Batteries leave an aircraft's side bays through openings in the cockpit wall, each 460 × 310 mm, and every opening needs a removable splash-proof cover. From the opening's centre, fourteen M3 threaded standoffs sit at x ±60 and ±180 with y ±166.5, and at x ±241 with y −120, 0 and +120. They are 4.2 mm across and stand 3 mm proud of the wall, and a 4.5 mm sponge gasket lies round the opening. The wall has 80 mm free beyond the opening on each side, and 35 mm above and below. The cover carries only the gasket's push and its own weight in a 4.3 g landing. At six per aircraft, 120 are needed yearly.

A cover that is often removed should be flat, light and stiff enough to hold a gasket down between screws. I laser-cut it from 1.5 mm 5052-H32 and paint it; it needs no folds.

At 504 × 356 mm, it overlaps the opening by 22 mm at the sides and 23 mm above and below. That leaves about 11 mm of sheet outside the screw centres. The corners have a 25 mm radius, so they are safe to handle in a cockpit.

The cover seats on the standoffs, which squeeze the sponge from 4.5 to 3 mm. Holes of 3.6 mm let all fourteen M3 screws start despite small position errors. They leave each standoff a ring only 0.3 mm wide to bear on, 3.7 mm², and the sheet dents there from about 700 N. So tighten the screws to only 0.3 N·m above their running torque, which gives about 500 N. It weighs about 0.7 kg, so a 4.3 g landing puts only some 30 N on the screws together.

The model, in CadQuery:

```python
"""Service hatch."""

import cadquery as cq

HATCH = (504, 356)
HATCH_T = 1.5
HATCH_SCREWS, HATCH_PITCH = (482, 333), 120
CLEAR = {3: 3.2, 4: 4.5, 5: 5.5, 6: 6.6, 8: 9, 10: 10.5, 12: 12.5}

HATCH_HOLES = [*((n * HATCH_PITCH / 2, side * HATCH_SCREWS[1] / 2) for n in (-3, -1, 1, 3) for side in (-1, 1)),
               *((side * HATCH_SCREWS[0] / 2, n * HATCH_PITCH) for n in (-1, 0, 1) for side in (-1, 1))]

result = (
    cq.Workplane("XY")
    .rect(*HATCH)
    .extrude(HATCH_T)
    .edges("|Z")
    .fillet(25)
    .faces(">Z")
    .workplane(origin=(0, 0, HATCH_T))
    .pushPoints(HATCH_HOLES)
    .hole(CLEAR[3] + 0.4)
)
```
